Between a greased gear unit and a dry motor we need a closure that also holds the input shaft's rear bearing. Zero is the gear unit's end face, positive toward the motor. That face is firm from 56 mm radius outward; further in it lies 0.5 mm deeper and flexes, round an opening 80 mm across. The housing's bore is 142 mm, and its shoulder lies at 6 mm. Twelve M5 screws on a 66 mm radius, the first at 15°, clamp gear and closure against that shoulder, and hold 581 N m in an emergency stop. The bearing, 65 mm outside and 7 mm wide, lies from −6 to +1 mm, and is pushed toward the motor with 250 N. Next to it a 50 mm shaft turns at 2,420 rpm in a 50 × 58 × 4 mm seal. The yearly need is 3,000.

The clamping space gives a flange 6 mm thick, but the bearing reaches 6 mm into the gear. So I add a boss on that side, 69 mm across with a 2 mm wall, and boss and flange together hold the bearing over its full width. The 250 N push ends on a shoulder 3.5 mm wide, which makes this the bearing that locates the shaft.

From the motor's side a 58 mm bore, 5 mm deep, takes the 4 mm seal and keeps it 1 mm off the bearing. An O-ring groove at 58 mm radius lies inside the screw circle, so grease can't creep out along the screws. The flange has 0.05 mm of play in the housing on the radius.

The screws press straight through the flange, which is in plain compression, so 6061-T6 is enough. All but the twelve holes is turned.

The part in CadQuery (millimetres):

```python
"""Large gear cover. The gear unit's end face, the brief's zero, lies at z = -46.3; +z points to the motor."""

import cadquery as cq

CLEAR = {2: 2.4, 3: 3.4, 4: 4.5, 5: 5.5, 6: 6.6, 10: 11}
EASY = 0.05
LEAD_IN = 0.5
BEARING_FIT = 0.005  # on the radius: play of the bearing's seat
BEARING_W = 7
SEAL_W = 4
CORD_GROOVE = (1.5, 0.8)

split = 58
gear, gear_r, gear_n, screw = 71, 66, 12, 5
bearing, seal, cover_t = 32.5, 29, 6

back = -46.3
top = back + cover_t
rear_z = top - SEAL_W - 1 - BEARING_W
edge = 0.3

# Flange on the gear unit, with the lip seal's bore, and a boss for the rear bearing.
boss, seat, shoulder = bearing + 2, bearing + BEARING_FIT, rear_z + BEARING_W
rim = gear - EASY
cover = (
    cq.Workplane("XZ")
    .polyline([
        (seat, rear_z + LEAD_IN),
        (seat + LEAD_IN, rear_z),
        (boss - edge, rear_z),
        (boss, rear_z + edge),
        (boss, back),
        (rim - edge, back),
        (rim, back + edge),
        (rim, top - LEAD_IN),
        (rim - LEAD_IN, top),
        (seal + LEAD_IN, top),
        (seal, top - LEAD_IN),
        (seal, shoulder),
        (seat, shoulder),
    ])
    .close()
    .revolve(360, (0, 0, 0), (0, 1, 0))
)

width, depth = CORD_GROOVE
cord_groove = (
    cq.Workplane("XY", origin=(0, 0, back))
    .circle(split + width / 2)
    .circle(split - width / 2)
    .extrude(depth)
)

screw_holes = (
    cq.Workplane("XY", origin=(0, 0, top))
    .polarArray(gear_r, 180 / gear_n, 360, gear_n)
    .circle(CLEAR[screw] / 2)
    .extrude(-cover_t)
)

result = cover.cut(cord_groove).cut(screw_holes)
```
